In a pump's ball valve, a ruby ball must lift 0.4 mm, let liquid past and drop back on its seat. The piece above the ball limits that lift. Heights run from its lower face.

- Ball: 2 mm, its centre at 0.2 mm when seated.
- Below: a gold ring, 4.9 mm outside and 3 mm inside, on the ball's seat. The seat's hole is 1.2 mm and should stay the narrowest point.
- Above, at 3.8 mm: in one valve a flat washer with a 1.2 mm hole in its middle, in the other a cap whose hole widens to 3 mm.
- Around: a 5 mm bore.
- Load: the stack is clamped end to end with roughly 4 kN.
- Flow: up to 5 mL/min of water, methanol, ethanol or acetonitrile, at up to 1,200 bar.
- We build 2,000 pumps a year with two such valves each.

The ball needs a stop that it cannot plug. A 3 mm pocket, 1.6 mm deep, lets it rise 0.4 mm until its top meets a web. Two 1 mm holes pass through the web, 0.9 mm either side of the middle. The ball touches only the 0.8 mm bar between them, so both holes stay open. Together they have 1.57 mm², against 1.13 mm² in the seat's hole.

The flat washer above one of the cages has its hole in the middle and would cover most of both holes. A second 3 mm recess, 0.8 mm deep, joins them to it.

The outside is 4.95 mm, which drops easily into the 5 mm bore. The clamping force passes through the rim: 4,000 / 12.2 = 328 MPa. That is more than annealed 316 stands, so the bar must be cold-drawn. The alloy itself is chosen for the solvents.

The cage is turned, and its two holes are drilled in a jig.

The part in CadQuery (millimetres):

```python
"""Ball cage."""

import cadquery as cq

WASHER_T = 0.6
CAGE_H = 3.8
BALL_D = 2
BALL_LIFT = 0.4

BALL_Z = 0.8  # the ball's centre above its seat

result = (
    cq.Workplane("XY")
    .circle(4.95 / 2)
    .extrude(CAGE_H)
    .faces("<Z")
    .workplane()
    .hole(3, BALL_Z + BALL_D / 2 + BALL_LIFT - WASHER_T)
    .faces(">Z")
    .workplane()
    .hole(3, 0.8)
    .pushPoints([(-0.9, 0), (0.9, 0)])
    .hole(1)
)
```
